This axle turns the one driven wheel of a 40 kg walk-behind cart. Positions are in mm from the cart's centreline, right positive.

- Wheel hub: bore 12, from 223 to 266, with a 4 mm keyway; tyre middle at 251. A hardened washer 18 x 12.1 x 1.2 goes against its inner end. A cap on its outer end takes a central M5 x 16 countersunk screw; the cap is 5 thick.
- Two self-aligning bearing units, bore 15, held by grub screws: inner rings from 171 to 202 and from -61 to -30.
- Belt pulley: bore 15, from -69 to -97, with a 5 mm keyway. It has to come off to the left with the axle in place.

Worst load is 600 N up at the tyre, with hand and arm loads together. Torque is 8 N m driving and 14 N m braking, at 115 rpm. Road spray reaches the right end. We build 12 carts a year.

Bright C45 bar of 15 mm already fits the bearings and pulley, so only the ends are turned. The full length is 359.5 mm, plain from the left end up to the wheel, so the pulley slides off freely.

At 221.8 mm the bar steps down to 11.98 mm for the hub. The step backs the washer, and the neck stops 0.5 mm short of the hub's outer end, so the cap clamps the hub and not the axle. An M5 thread, 14 mm deep, takes its screw.

Bending is 600 N x 29 mm = 17.5 N m at the step, or 103 MPa on 12 mm, and about 110 MPa at the keyway just beyond it. At the middle of the right bearing it is 39 N m, or 117 MPa on 15 mm. The two sections are about equally loaded, and C45 yields at well over twice that. But the axle turns under its load, so the bending reverses at every turn and fatigue decides. Step, keyway and bearing seat about double these stresses, to between 205 and 235 MPa, and turned C45 bears about 250 MPa without end. That holds at the worst load, with little to spare.

A sharp inner corner at the step could use up this margin: at 2.4 times its 103 MPa, nothing is left of the 250. So the corner has a radius of 0.2 mm. The washer's designer is asked for a 0.3 mm bevel on one side of the bore. That side goes toward the step, so that the washer clears the radius and lies flat.

Two milled keyways carry the torque: 5 x 20 mm for the pulley and 4 x 16 mm for the hub. It is blackened, and oil has to keep off the spray.

The part in FreeCAD (millimetres):

```python
"""Drive axle. It lies along z, with z = 0 on the cart's centreline and the wheel's end toward +z."""

import FreeCAD as App
import Part
from FreeCAD import Vector

PITCH = {3: 0.5, 4: 0.7, 5: 0.8, 6: 1, 8: 1.25, 10: 1.5, 12: 1.75}  # ISO metric coarse
LEAD_IN = 0.5
RIGHT = Vector(1, 0, 0)
REAR_X = 251
HUB_IN = -28
HUB_OUT = 15
BEARING_BORE = 12
AXLE_D = 15
AXLE_LEFT = -94
AXLE_TAP = 14
HUB_WASHER = (18, 12.1, 1.2)  # DIN 988 support washer between the axle's shoulder and the hub
STEP_R = 0.2  # in the shoulder's inner corner, against fatigue; a 0.3 bevel in the washer's bore clears it
AXLE_STEP, AXLE_RIGHT = REAR_X + HUB_IN - HUB_WASHER[2], REAR_X + HUB_OUT - 0.5
KEYS = {"pulley": (-81, 5, 20, AXLE_D, 3), "hub": (AXLE_STEP + 12, 4, 16, BEARING_BORE, 2.5)}  # DIN 6885: place, width, length, shaft, depth


def holes(shape, places, d, deep):
    """Holes that go in against the z axis of each place."""
    for place in places:
        shape = shape.cut(Part.makeCylinder(d / 2, deep, Vector(*place) - Vector(0, 0, deep)))
    return shape


def blind_taps(shape, places, thread, deep):
    """Tapped deep, and drilled three pitches further."""
    shape = holes(shape, places, thread, deep)
    return holes(shape, places, thread - PITCH[thread], deep + 3 * PITCH[thread])


def turned(*points):
    """A body of revolution about z from (diameter, z) corners."""
    corners = [Vector(d / 2, 0, z) for d, z in points]
    profile = Part.Face(Part.makePolygon(corners + corners[:1]))
    return profile.revolve(Vector(0, 0, 0), Vector(0, 0, 1), 360)


def along_x(section, x0, x1):
    """Extrudes a section drawn in (y, z)."""
    return section.translated(RIGHT * x0).extrude(RIGHT * (x1 - x0))


def slot(length, width, place):
    """A round-ended slot in (y, z), long in z, with its middle at z = place."""
    r = width / 2
    low, high = place - length / 2, place + length / 2
    a, b = Vector(0, r, low + r), Vector(0, r, high - r)
    c, d = Vector(0, -r, high - r), Vector(0, -r, low + r)
    return Part.Face(Part.Wire([
        Part.LineSegment(a, b).toShape(),
        Part.Arc(b, Vector(0, 0, high), c).toShape(),
        Part.LineSegment(c, d).toShape(),
        Part.Arc(d, Vector(0, 0, low), a).toShape(),
    ]))


axle = turned((0, AXLE_LEFT), (AXLE_D - 2, AXLE_LEFT), (AXLE_D, AXLE_LEFT + 1), (AXLE_D, AXLE_STEP - 0.3), (AXLE_D - 0.6, AXLE_STEP), (BEARING_BORE - 0.02, AXLE_STEP),
              (BEARING_BORE - 0.02, AXLE_RIGHT - LEAD_IN), (BEARING_BORE - 1.02, AXLE_RIGHT), (0, AXLE_RIGHT))
axle = blind_taps(axle, [(0, 0, AXLE_RIGHT)], 5, AXLE_TAP)
for place, width, length, shaft, deep in KEYS.values():
    axle = axle.cut(along_x(slot(length, width, place), shaft / 2 - deep, shaft / 2 + 1))
step_edges = [e for e in axle.Edges
              if isinstance(e.Curve, Part.Circle)
              and abs(e.Curve.Center.z - AXLE_STEP) < 1e-4
              and abs(e.Curve.Radius - (BEARING_BORE - 0.02) / 2) < 1e-4]
axle = axle.makeFillet(STEP_R, step_edges)

result = axle
Part.show(result)
```
